A lying piezo drive pushes upward in the middle of our stage; this part carries its lift to the platform above and to a guide sheet below. Datum: bottom centre, z up. The drive runs along x, 6 mm wide, and its head, 3.6 x 6 mm, tops out at z 7. An M1.6 screw from the platform passes down into the head at (0, 0). Guide sheets lie at z 0 and z 8.1, held by M1.6 screws at (0, ±9.5) from both sides; the aluminium frame between the same sheets is 8.1 mm high, and they must stay flat. A glass scale, 3 x 2.8 x 0.5 mm, faces +y with its back at y -7.4 and its centre at z 3.3. The sensor in front reaches y -6.2. Room: 11 mm in x, y ±14.7. Force 50 N, motion 0.12 mm, in vacuum. Make 500 a year.

The drive fills the middle, so the part is a yoke with two legs that straddle it. It is 5 mm wide and 25 mm long. Aluminium 7075 keeps the moving mass low and expands with the aluminium frame, so the sheets stay flat when it warms. Milling gives the shape, and lapping brings the height to 8.1 mm.

The yoke is 2 mm thick. A saddle 6.05 mm wide, cut up to z 7, fits the drive's head with 0.05 mm of play and squares it to the carriage; 1.1 mm of yoke remains above it.

The legs stand 14 mm apart, 0.8 mm clear of the sensor. Each has a step 0.4 mm deep that ends at z 4.7. The scale's upper edge butts against it, which sets its height without a jig.

The leg threads run right through, so they serve screws from both ends, and one vented screw is enough to empty each.

The model, in build123d:

```python
"""Carriage."""

from build123d import *

EDGE = 0.2
BASE_T = 3.3
GUIDE_T = 0.2
FRAME_H = 8.1
FRAME_Z = BASE_T + GUIDE_T
WING_W = 6.8
THREAD = 1.6
CLEAR = 1.8
KEEL_W = 5
KEEL_L = 25
LEG_PITCH = 19
AMP_W = 6
AMP_H = 8.6
FOOT_Z = 1.9
SEAT_W = AMP_W + 0.05
SADDLE_H = FOOT_Z + AMP_H - FRAME_Z
BOARD, ENCODER, SCALE, READ_GAP = (16, 4.8, 0.8), (3, 3, 1), (3, 2.8, 0.5), 0.7
RIB_T = 1
SHELF_H = 0.9
SCALE_STEP = 0.4
RIB_Y = -WING_W / 2 - RIB_T
BOARD_FACE_Y = RIB_Y - BOARD[2]
SCALE_Y = BOARD_FACE_Y - ENCODER[2] - READ_GAP - SCALE[2]
SENSOR_Z = FRAME_Z + SHELF_H + BOARD[1] / 2
YOKE_T = 2
YOKE_R = 1
STEP_GAP, STEP_H = -2 * SCALE_Y, SENSOR_Z + SCALE[1] / 2 - FRAME_Z
LEG_GAP = STEP_GAP - 2 * SCALE_STEP
UP = (Align.CENTER, Align.CENTER, Align.MIN)
LEGS = [(0, -LEG_PITCH / 2), (0, LEG_PITCH / 2)]

with BuildPart() as carriage:
    with BuildSketch(Plane.YZ) as yoke:
        Rectangle(KEEL_L, FRAME_H, align=UP[1:])
        Rectangle(LEG_GAP, FRAME_H - YOKE_T, align=UP[1:], mode=Mode.SUBTRACT)
        fillet(yoke.vertices().group_by(Axis.Y)[1], YOKE_R)
        Rectangle(SEAT_W, SADDLE_H, align=UP[1:], mode=Mode.SUBTRACT)  # saddle for the amplifier's head
        chamfer(yoke.vertices().sort_by_distance((0, FRAME_H - YOKE_T))[:2], EDGE)
        Rectangle(STEP_GAP, STEP_H, align=UP[1:], mode=Mode.SUBTRACT)  # step for the scale
    extrude(amount=KEEL_W / 2, both=True)
    Hole(CLEAR / 2)
    with Locations(*LEGS):
        Hole(THREAD / 2)

result = carriage.part
```
